One vacuum hose has to feed two suction cups on a robot tool, and the piece between them also holds the cups. Zero is the end face of the post that carries it; x runs from the post's middle and y from the post's lap face, positive away from the post. Seen toward the lap face with the tongue's end on top, positive x is to the right.

The post's tongue is 30 mm wide, 7 mm thick and 45.3 mm long below zero, where a shoulder juts out 13 mm under the block. It has M4 threads at x = 9 mm, 8 and 28 mm below zero. The block must rest lengthwise on the post's end.

The cups point away from the post. The larger stands at x = 19, y = 7 mm, the smaller at x = 0, y = −5 mm. Cup stems, hose fitting and relief valve have M5 studs 3 mm long; the last two should point toward negative x, clear of the tongue.

Vacuum reaches 0.7 bar. A blow at the cups can bring 95 N sideways. Number needed: 4,000 a year.

Air ways, cup seats and mounting face belong in one piece, so there are no joint faces between them to leak. It is milled from 6061 flat bar, tumbled and anodised.

An upright body, 26 × 14 mm, lies on the post's tongue with two M4 screws. A foot 9 mm thick, 52 × 27 mm, hooks over the post's end. It takes the seating load, as the 45 mm long body ends 0.3 mm short of the post's shoulder, and carries the smaller cup over the tongue's end.

Every way is a straight 4.2 mm hole, the core size for M5, so one drill makes each way and the core of its thread. A 48 mm hole runs down from the larger cup and meets the ports of hose fitting and relief valve. Two cross holes in the foot lead on to the smaller cup, and plugs close their outer ends. Threads are 4 mm deep for 3 mm studs. Between ports and screw holes at least 3.6 mm of wall remains. The front face has two shallow grooves.

The model, in CadQuery:

```python
"""Vacuum block. Drilled ways lead from the two side ports to the larger cup, and two cross ways on to the smaller one.

z points toward the cups, and the post's end face lies at z = 162. The post's middle is at x = -11 and its lap face at y = 7.
Here y runs toward the post, against the brief's y.
"""

import math
import cadquery as cq

PITCH = {2.5: 0.45, 3: 0.5, 4: 0.7, 5: 0.8, 6: 1}
CLEARANCE = {2.5: 2.9, 3: 3.4, 4: 4.5, 5: 5.5, 6: 6.6}
POST_STEP = 117
POST_END = 162
BLOCK_X, BLOCK_T, FOOT_X, FOOT_T = (-8, 18), 14, (-27, 25), 9
BLOCK_GROOVES, BLOCK_GROOVE = ((9.5, 131, 159), (3.5, 120, 159)), (3, 1.5)  # x, from, to; width and depth
CUP_Y, FOOT_BACK = (0, 12), 20  # the smaller cup stands behind the larger one, over the post's tongue
BLOCK_SCREWS, BLOCK_PORTS, CUP_X = ((-2, 134), (-2, 154)), (126, 143), (8, -11)
PORT_THREAD = 4


def tan(degrees):
    return math.tan(math.radians(degrees))


def drilled(d, depth):
    """The room of a blind hole, down from z = 0."""
    return (
        cq.Workplane("XZ")
        .polyline([(0, 0), (d / 2, 0), (d / 2, -depth), (0, -depth - d / 2 / tan(70))])
        .close()
        .revolve(360, (0, 0, 0), (0, 1, 0))
    )


def air_ways():
    """Mouth, outward direction and depth of each way in the vacuum block; every mouth is tapped M5."""
    end = POST_END + FOOT_T
    cross_z = end - FOOT_T / 2 - 0.5
    sides = [((BLOCK_X[0], 0, z), (-1, 0, 0), CUP_X[0] - BLOCK_X[0]) for z in BLOCK_PORTS]
    return [
        *sides,
        ((FOOT_X[0], 0, cross_z), (-1, 0, 0), CUP_X[0] - FOOT_X[0]),
        ((CUP_X[0], CUP_Y[0], end), (0, 0, 1), end - BLOCK_PORTS[0] + 3),
        ((CUP_X[1], CUP_Y[1], end), (0, 0, 1), FOOT_T - 2.5),
        ((CUP_X[1], FOOT_BACK, cross_z), (0, 1, 0), FOOT_BACK),
    ]


end = POST_END + FOOT_T
block = (
    cq.Workplane("XZ")
    .polyline([
        (BLOCK_X[0], POST_STEP), (BLOCK_X[1], POST_STEP), (BLOCK_X[1], POST_END), (FOOT_X[1], POST_END),
        (FOOT_X[1], end), (FOOT_X[0], end), (FOOT_X[0], POST_END), (BLOCK_X[0], POST_END),
    ])
    .close()
    .extrude(BLOCK_T / 2, both=True)
)
foot = cq.Workplane("XY", origin=(FOOT_X[0], 0, POST_END)).box(FOOT_X[1] - FOOT_X[0], FOOT_BACK, FOOT_T, centered=False)
block = block.union(foot)

for x, start, stop in BLOCK_GROOVES:
    groove = (
        cq.Workplane("XZ", origin=(x, -BLOCK_T / 2, (start + stop) / 2))
        .slot2D(stop - start + BLOCK_GROOVE[0], BLOCK_GROOVE[0], 90)
        .extrude(-BLOCK_GROOVE[1])
    )
    block = block.cut(groove)

screws = cq.Workplane("XZ").pushPoints(BLOCK_SCREWS).circle(CLEARANCE[4] / 2).extrude(BLOCK_T, both=True)
block = block.cut(screws)

for mouth, outward, depth in air_ways():
    place = cq.Plane(origin=mouth, normal=outward)
    way = drilled(5 - PITCH[5], depth).val().moved(place.location)
    thread = cq.Workplane(place).circle(2.5).extrude(-PORT_THREAD)
    block = block.cut(cq.Workplane(obj=way)).cut(thread)

result = block
```
